- Drives a robot's forearm from a pinion on the upper arm.
- Pinion: 17 teeth, module 2, 20° pressure angle, its axis 43 away. Its teeth run from 3.5 to 13, measured outward from the datum.
- Datum: the outer face of the elbow's 6801 bearing (inner ring 14.9 outside, outer ring 21).
- Axle: 12 mm aluminium with two flats 9 apart. It reaches 14.5 past the datum and has an M4 thread in its end. The gear must also keep it from sliding out.
- Torque: 3.3 N m for hours, 4.4 at peak. The elbow moves through 90°.
- It shows on the inside of the arm.
- Dry halls, greased. Four a year.

43 mm centres and a 17-tooth pinion of module 2 leave 26 teeth here. At peak the mesh carries 4.4 / 0.026 = 169 N. On teeth 9.5 mm wide that is about 25 MPa by Lewis, which sintered PA12 bears. Four a year would not pay for a cutter or a mould, and a print needs neither.

Each tooth is 0.2 mm thinner than its nominal width, so that print errors don't bind the mesh. The price is a little play at the hand.

The bore copies the axle's two flats with 0.15 mm of room, over the full 14.5 mm. That room lets the gear rock about 2.2° on the axle when the load changes sides. At the wrist, 200 mm away, this is 8 mm, more than the teeth's own play. At 3.3 N m the flats press with about 22 MPa, so I wouldn't make this socket shorter.

A 1.5 mm floor closes the bore but for a 4.5 mm hole. An M4 screw through it draws the gear onto the axle. On the inner side a 14.5 mm boss touches only the bearing's inner ring. Outside, a 22 mm hub with a rounded edge covers the axle's end.

As drawn, nothing covers the mesh, and visitors can reach it. It can draw in a fingertip with up to 169 N. So I'm asking the upper arm's designer for a fixed cover over both gears, 2 mm thick and screwed to the upper arm's wall. Inside, it is 58 mm across round this gear and 40 mm round the pinion, 1 mm clear of the teeth. Its face lies from 15.5 to 17.5 mm outside the datum, clear of the pinion's screw. The hub turns in a 24 mm hole in that face with about 1 mm of gap all round, and the M4 screw stays within reach. Where the forearm swings past, the cover's rim stops 2.5 mm outside the datum. Behind the mesh, the upper arm's wall stands 3.5 mm from the teeth, so no opening to the mesh is wider than 4 mm. The arm must not run near visitors without this cover.

The part in CadQuery (millimetres):

```python
"""Elbow gear."""

import math
import cadquery as cq


def sin(degrees):
    return math.sin(math.radians(degrees))


def cos(degrees):
    return math.cos(math.radians(degrees))


SLIDE = 0.1  # the socket's round sides are so much wider than the axle, and are dressed by hand to this fit
FLAT_ROOM = 0.15  # across the axle's flats, in the printed socket
CLEAR = {2: 2.4, 2.2: 2.5, 2.9: 3.3, 3: 3.4, 3.5: 4, 4: 4.5, 4.2: 4.5, 5: 5.5, 6: 6.6, 8: 9}
FORK_X = (14, 24)
ELBOW_M = 2
ELBOW_TEETH = (17, 26)
ELBOW_GEAR_X = (-37, -27.5)
AXLE_D = 12
AXLE_FLAT = 4.5
AXLE_RACE = 14.5
GEAR_HUB = (22, 16)  # diameter and outer end; the cover that the upper arm still needs gets a 24 mm hole for it
GEAR_SOCKET = 14.5


def two_flats(d, flat, height):
    """A round along z with a flat on its +x and its -x side."""
    half = math.sqrt(d * d / 4 - flat * flat)
    return (
        cq.Workplane("XY")
        .moveTo(flat, -half)
        .lineTo(flat, half)
        .threePointArc((0, d / 2), (-flat, half))
        .lineTo(-flat, -half)
        .threePointArc((0, -d / 2), (flat, -half))
        .close()
        .extrude(height)
    )


def half_gap(module, count, thin, r):
    """Half the angle between two involute teeth of 20 degrees, at a radius; thin is taken off each tooth."""
    pitch = module * count / 2
    base = pitch * cos(20)

    def involute(r):
        return math.degrees(math.sqrt(r * r - base * base) / base - math.acos(base / r))

    return 90 / count + math.degrees(thin / 2 / pitch) + involute(max(r, base)) - involute(pitch)


def teeth(module, count, thin, limits):
    """An involute gear between limits along z, with a gap on +x."""
    low, high = limits
    pitch = module * count / 2
    base, tip, root = pitch * cos(20), pitch + module, pitch - 1.25 * module
    middle, step = (base + tip) / 2, 360 / count

    def gap(r):
        return half_gap(module, count, thin, r)

    def point(r, a):
        return (r * cos(a), r * sin(a))

    wp = cq.Workplane("XY", origin=(0, 0, low)).moveTo(*point(base, -gap(base)))
    for k in range(count):
        a, b = k * step, (k + 1) * step
        wp = (
            wp.lineTo(*point(root, a - gap(base)))
            .lineTo(*point(root, a + gap(base)))
            .lineTo(*point(base, a + gap(base)))
            .threePointArc(point(middle, a + gap(middle)), point(tip, a + gap(tip)))
            .lineTo(*point(tip, b - gap(tip)))
            .threePointArc(point(middle, b - gap(middle)), point(base, b - gap(base)))
        )
    return wp.close().extrude(high - low)


def make_elbow_gear():
    low, high = (-x - FORK_X[1] for x in reversed(ELBOW_GEAR_X))
    gear = teeth(ELBOW_M, ELBOW_TEETH[1], 0.2, (low, high))
    race = cq.Workplane("XY").circle(AXLE_RACE / 2).extrude(low)
    hub = (
        cq.Workplane("XY", origin=(0, 0, high))
        .circle(GEAR_HUB[0] / 2)
        .extrude(GEAR_HUB[1] - high)
        .faces(">Z")
        .edges()
        .fillet(1.5)
    )
    socket = two_flats(AXLE_D + SLIDE, AXLE_FLAT + FLAT_ROOM / 2, GEAR_SOCKET)
    bore = cq.Workplane("XY").circle(CLEAR[4] / 2).extrude(GEAR_HUB[1])
    return gear.union(race).union(hub).cut(socket).cut(bore)


result = make_elbow_gear()
```
